This closes the battery bay under a toy robot; 20,000 a year. Datum: the middle of the bay on the robot's flat underside, z up into the body.

- The opening is 32.2 (x) by 53.4 (y) and 1.7 deep. A finger recess 16 wide runs out to x = -29.6 and must be covered too.
- Three AAA cells lie along y at x = 0 and ±10.6, their undersides 1.65 to 1.75 above the datum. They must not wander sideways.
- At y = 26.7 the base has two slots, 5.4 wide, at x = ±10.6. They reach 2.1 outward, from z = 1.6 to 3.2.
- The opening runs on, 8.4 wide, to (0, -31.5), where a round pocket, 8.2 across, ends at z = 4.3; a trapped M2.5 nut starts at z = 5.9. The screw is M2.5 x 6, its head 5 across and 2.1 high. A nylon washer 0.5 thick keeps it on the door and needs room in the pocket.
- It opens only with a tool, and nothing stands below the underside.

One screw is enough if the far end can't lift. Two tabs, 5 mm wide and 1.2 mm thick, hook over the base's floor there; their lower edges are chamfered so that the door can swing in.

The door is a 1.6 mm ABS plate with 0.2 mm of play to its opening all round. A lobe on one side covers the finger recess.

At the screw the plate thickens to a round ear 3.8 mm high. The head sinks into a recess 2.2 mm deep and so stays inside the underside, with 1.6 mm of plastic left under it. The ear ends 0.5 mm short of the pocket's floor, which is just the room for the washer.

Two ribs on the inner face, 1.8 mm high, stand between the cells and stiffen the plate. They don't keep the cells from touching: cells 10.3 mm across lie 0.3 mm from each other, but 0.9 mm, measured sideways, from the ribs' upper edges. Their jackets insulate them, so they may touch; the ribs stop a cell that strays 0.9 mm, while its pole is still on the contact. Ribs, tabs and ear rise on one side and the screw's recess opens on the other, so the mould opens straight.

The model, in OpenSCAD:

```openscad
// Battery door. Two tabs hook over the base's floor at one end; a screw holds the ear at the other.

$fn = 96;

RIB = 1.2;
PLAY = 0.2;  // between mouldings
PLATE = 1.6;
MOTOR_W = 12;
CELL_L = 44.3;
CELL_PITCH = 10.6;
// inside, at the door
BAY_X = 23.6;
BAY_W = 32.2;
BAY_L = 50.6;
BAY_WALL = 1.4;
BAY_END_Y = BAY_L / 2 + BAY_WALL;
SCOOP_X = -MOTOR_W / 2;
SCOOP_W = 16;
DOOR_TAB_W = 5;
DOOR_TAB_T = 1.2;
DOOR_TAB_REACH = 1.7;
DOOR_TAB_CHAMFER = 0.4;
DOOR_SCREW_Y = -31.5;
DOOR_EAR_D = 8;
DOOR_HEAD_SEAT = 2.2;
DOOR_EAR_H = DOOR_HEAD_SEAT + PLATE;
DOOR_PLAY = 0.1;  // the ear stands this far inside the plate's rounded end
DOOR_SCREW_D = 2.5;
RIB_H = 1.8;
eps = 0.01;

// The battery door about the middle of the bay, with a lobe over the finger scoop.
module door_plan() {
    square([BAY_W - 2 * PLAY, 2 * (BAY_END_Y - PLAY)], center = true);

    hull()
        for (y = [0, DOOR_EAR_D])
            translate([0, DOOR_SCREW_Y + y])
                circle(d = DOOR_EAR_D);

    scoop_l = BAY_X - SCOOP_X - PLAY;
    scoop_r = 1 - PLAY;
    translate([-scoop_l / 2, 0])
        offset(r = scoop_r)
            square([scoop_l - 2 * scoop_r, SCOOP_W - 2 * PLAY - 2 * scoop_r], center = true);
}

// A tab, rooted in the plate, with its lower outer edge chamfered.
module tab() {
    root = BAY_END_Y - DOOR_TAB_REACH;
    edge = BAY_END_Y - PLAY;
    tip = BAY_END_Y + DOOR_TAB_REACH;
    rotate([90, 0, 90])
        linear_extrude(DOOR_TAB_W, center = true)
            polygon([
                [root, PLATE - eps],
                [edge, PLATE - eps],
                [edge, PLATE],
                [tip - DOOR_TAB_CHAMFER, PLATE],
                [tip, PLATE + DOOR_TAB_CHAMFER],
                [tip, PLATE + DOOR_TAB_T],
                [root, PLATE + DOOR_TAB_T]
            ]);
}

difference() {
    union() {
        linear_extrude(PLATE)
            door_plan();
        translate([0, DOOR_SCREW_Y, 0])
            cylinder(r = DOOR_EAR_D / 2 - DOOR_PLAY, h = DOOR_EAR_H);
    }
    translate([0, DOOR_SCREW_Y, -eps]) {
        cylinder(r = DOOR_SCREW_D + PLAY, h = DOOR_HEAD_SEAT + eps);
        cylinder(r = DOOR_SCREW_D / 2 + 0.1, h = DOOR_EAR_H + 2 * eps);
    }
}

for (side = [-1, 1]) {
    translate([side * CELL_PITCH, 0, 0])
        tab();
    translate([side * CELL_PITCH / 2 - RIB / 2, -(CELL_L - 8) / 2, PLATE - eps])
        cube([RIB, CELL_L - 8, RIB_H + eps]);
}
```
